In a servo motor's holding brake, one body houses the coil and the springs and pulls back a steel armature, 92 mm across and 4.6 mm thick, over a 0.2 mm gap. Counted back from the pole face, the potted coil fills radii 26.1 to 37.4 mm to a depth of 16 mm, with a lead arm 6.4 mm wide and 3.7 mm deep going out at 90°; eight springs, 6 mm across, push 61 N each on the armature at a length of 14.2 mm, and three M4 screws on an 83 mm circle at 30°, 150° and 270° enter by 6.8 mm. Its back rests at 21 mm on a wall with three M4 screws on a 66 mm circle at 90°, 210° and 330° that reach 4 mm in, a 92.1 mm bore centres it, and a 26 mm shaft runs through it; 10,000 a year.

The body is the magnet's return path, so it is soft S235, turned from thick tube 92 mm outside and 30 mm inside. That clears the shaft by 2 mm. The pole face is ground, because it bounds the gap.

The coil groove is 16 mm deep and leaves a 5 mm floor. At the groove's inner wall that is 2π × 26 × 5 = 817 mm² of iron, against 751 mm² in the armature, so the floor is not the neck for the flux. The floor also holds the threads for the three rear screws.

Eight spring holes, 6.3 mm wide and 14 mm deep, sit in the inner pole on a 42 mm circle, where they push evenly. With the gap they give the springs their 14.2 mm.

The outer pole has M4 threads 8 mm deep for the front screws, and a slot 7 mm wide and 4 mm deep for the lead arm.

The model, in CadQuery:

```python
"""Brake body. Origin: the middle of its pole face."""

import math
import cadquery as cq

LEAD = 0.5  # lead-in chamfer
PITCH = {3: 0.5, 4: 0.7, 5: 0.8, 8: 1.25}
BRAKE_D = 92
BRAKE_BORE = 30
BRAKE_L = 21
BRAKE_COIL_R, BRAKE_COIL_DEEP, OUTLET_W, OUTLET_DEEP = (26, 37.5), 16, 7, 4
SPRINGS = 8
SPRING_PCD = 42
SPRING_HOLE, SPRING_DEEP = 6.3, 14
SPACER_PCD = 83
SPACER_ANGLES = (30, 150, 270)
BRAKE_PCD, BRAKE_SCREWS = 66, (90, 210, 330)
POINT = math.tan(math.radians(31))  # a twist drill's cone, per radius


def circle_of(pcd, angles):
    return [(pcd / 2 * math.cos(math.radians(a)), pcd / 2 * math.sin(math.radians(a))) for a in angles]


def blind_hole(d, deep, drill, drilled):
    """A thread or reamed seat with its drilled hole, from z = 0 toward +z."""
    return (
        cq.Workplane("XZ")
        .polyline([(0, 0), (d / 2, 0), (d / 2, deep), (drill / 2, deep), (drill / 2, drilled), (0, drilled + POINT * drill / 2)])
        .close()
        .revolve(360, (0, 0), (0, 1))
    )


def tap_drill(m):
    return round(m - PITCH[m] + 0.01, 1)


def tapped_hole(m, deep, drilled):
    return blind_hole(m, deep, tap_drill(m), drilled)


SPRING_PLACES = circle_of(SPRING_PCD, [(k + 0.5) * 360 / SPRINGS for k in range(SPRINGS)])
SPACERS = circle_of(SPACER_PCD, SPACER_ANGLES)
SPACER_THREAD, SPACER_DRILL = 8, 10

body = (
    cq.Workplane("XY")
    .circle(BRAKE_D / 2)
    .circle(BRAKE_BORE / 2)
    .extrude(BRAKE_L)
    .edges("%CIRCLE")
    .chamfer(LEAD)
)

coil = cq.Workplane("XY").circle(BRAKE_COIL_R[1]).circle(BRAKE_COIL_R[0]).extrude(BRAKE_COIL_DEEP)
body = body.cut(coil)

# outlet for the coil's leads
outlet = (
    cq.Workplane("XY")
    .box(OUTLET_W, BRAKE_D / 2, OUTLET_DEEP, centered=(True, False, False))
    .translate((0, sum(BRAKE_COIL_R) / 2, 0))
)
body = body.cut(outlet)

springs = cq.Workplane("XY").pushPoints(SPRING_PLACES).circle(SPRING_HOLE / 2).extrude(SPRING_DEEP)
body = body.cut(springs)

for x, y in SPACERS:
    body = body.cut(tapped_hole(4, SPACER_THREAD, SPACER_DRILL).translate((x, y, 0)))

screws = cq.Workplane("XY").pushPoints(circle_of(BRAKE_PCD, BRAKE_SCREWS)).circle(2).extrude(BRAKE_L)
body = body.cut(screws)

result = body
```
